Two counter-rotating discs need a conductor round their rims on each side, to carry the combs that pick up charge.

Use x outward from the disc axis and y along it, zero midway between the discs. The discs are 270 mm across; the foil on their outer faces lies at y = ±5.1 and x = 66 to 128. Combs 18 mm long, centred at x = 102, are soldered along the conductor on both sides. They stand 7.9 mm high and must clear the foil by 2.5 mm. The conductor is carried by a 10 mm post at x = 118 on the front (negative y) side, through a 3.1 mm cross hole. Its front end takes an insulating cap, tapped M3 for 10 mm, that must lie inside x = 66. At the rear a steel arm, turned about the disc axis by hand, has its near face at y = 30.9. Its 6 mm brush holder, 117 mm from that axis, reaches in to y = 14.9. At work the arm stands 42° from the conductor. The part is at up to 37.5 kV, so no bare end may spray charge. Its load is only its own weight and the combs. Make 600 a year.

The post's cross hole sets a 3 mm wire, and one bent wire needs no joints. I use ductile brass, which bends cold and solders well, then nickel it.

The two legs lie at y = ±17: 5.1 to the foil, 2.5 of air, 7.9 of comb and half the wire. They run out to x = 142 and join in a half circle of 17 mm radius. Its inside is at 157.5 mm, well clear of the disc rim at 135.

The front leg passes through the post and runs in to x = 50. Its last 10 mm are threaded M3, so the cap sits from x = 60 inward and covers the end.

The rear leg stops at x = 93, where the comb begins, and curls back outward on a 5 mm radius. The wire then bends in again so that its tip points at the leg. The loop hides the end from the field. Its outside is at y = 28.5, which leaves 2.4 mm to the face of the arm. The arm can't turn past, though: its brush holder meets the rear leg when their centres are 3 + 1.5 = 4.5 mm apart, about 2° from the conductor. Nor does 2.4 mm of air hold the voltage: at 3 kV/mm it sparks over at about 7 kV. So the arm may be turned only with the machine stopped and discharged. At 42° it stands over 50 mm from the loop, which holds 37.5 kV.

CAD program (CadQuery, mm):

```python
"""Collector. A fork round the rims of both discs. Its front leg ends in M3; the rear one is curled into a loop, which hides its end from the charge."""

import math

import cadquery as cq

FORK_D, FORK_AT, FORK_X, FORK_FRONT, FORK_REAR = 3, 17, 142, 50, 93
LOOP_R, LOOP_L, LOOP_ANGLE, LOOP_TIP = 5, 13, 45, 7

angle = math.radians(LOOP_ANGLE)
knee = (LOOP_R * math.sin(angle), -LOOP_R * (1 - math.cos(angle)))

path = (
    cq.Workplane("XY")
    .moveTo(FORK_FRONT, -FORK_AT)
    .lineTo(FORK_X, -FORK_AT)
    .threePointArc((FORK_X + FORK_AT, 0), (FORK_X, FORK_AT))
    .lineTo(FORK_REAR, FORK_AT)
    .threePointArc(
        (FORK_REAR - LOOP_R, FORK_AT + LOOP_R), (FORK_REAR, FORK_AT + 2 * LOOP_R)
    )
    .hLine(LOOP_L)
    .tangentArcPoint(knee, relative=True)
    .polarLine(LOOP_TIP, -LOOP_ANGLE)
    .wire()
)

fork = (
    cq.Workplane("YZ", origin=(FORK_FRONT, -FORK_AT, 0))
    .circle(FORK_D / 2)
    .sweep(path)
    .faces("%PLANE")
    .edges()
    .chamfer(0.5)
)

result = fork
```
